- Joins a fire monitor to the top of a closed water chamber, welded from stainless sheet.
- Datum: the monitor's turning axis, at the joint face.
- The monitor's foot is DN100 PN16: 220 mm across, eight M16 bolts on a 180 mm circle, the first at 22.5 degrees from straight ahead. The bolts reach 17 mm past the joint face.
- Its flat gasket covers 102 to 139.6 mm.
- The chamber's top plate is 20 mm below the face and has a 100 mm opening.
- Nothing inside the chamber can be reached.
- Loads: 8 bar, and 1,600 N of recoil acting 368 mm above the face.
- Water and foam concentrate; the monitor may be exchanged in the field.
- 60 pieces a year.

The standard sets the outline and bolt circle; how the bolts hold is left to me. The space under the bolt circle is a sealed chamber, so nuts are out. Studs would stand in the way when a monitor is exchanged. I tap the ring itself M16.

The ring is 20 mm thick and fills the height above the top plate, so the bolts get their full 17 mm of thread. The tapped holes end on that plate, outside the 100 mm bore, but they come out beyond the gasket: water that crept between ring and plate would leak up past the bolts. So the ring is welded tight to the plate all round the bore, from above, as well as round its outside.

Pressure on the gasket's outer circle lifts with 0.8 x 15,300 = 12.2 kN. The recoil's 589 N m adds 1.6 kN to the worst bolt, 3.2 kN in all, which is little for an M16.

I use 304, which welds to the chamber and doesn't rust under the gasket. Laser-cut plate needs no pattern or forging; drilling and tapping follow.

The model, in FreeCAD:

```python
"""Manifold flange. z = 0 is its underside, on the chamber's top plate; the joint face is at z = 20."""

import math
import FreeCAD as App
import Part
from FreeCAD import Vector

FLANGE_D, FLANGE_T, FLANGE_PCD, FLANGE_BOLTS = 220, 20, 180, [22.5 + 45 * k for k in range(8)]  # DN100 PN16


def sin(degrees):
    return math.sin(math.radians(degrees))


def cos(degrees):
    return math.cos(math.radians(degrees))


def circle_of(diameter, angles, z=0):
    return [Vector(diameter / 2 * cos(a), diameter / 2 * sin(a), z) for a in angles]


def holes(diameter, depth, *places):
    """Holes that go into the work from each place, against its z axis."""
    return [Part.makeCylinder(diameter / 2, depth, place, Vector(0, 0, -1)) for place in places]


def make_ring(bore, outside, length):
    return Part.makeCylinder(outside / 2, length).cut(Part.makeCylinder(bore / 2, length))


flange = make_ring(100, FLANGE_D, FLANGE_T)
flange = flange.cut(holes(16, FLANGE_T, *circle_of(FLANGE_PCD, FLANGE_BOLTS, FLANGE_T)))

result = flange
Part.show(result)
```
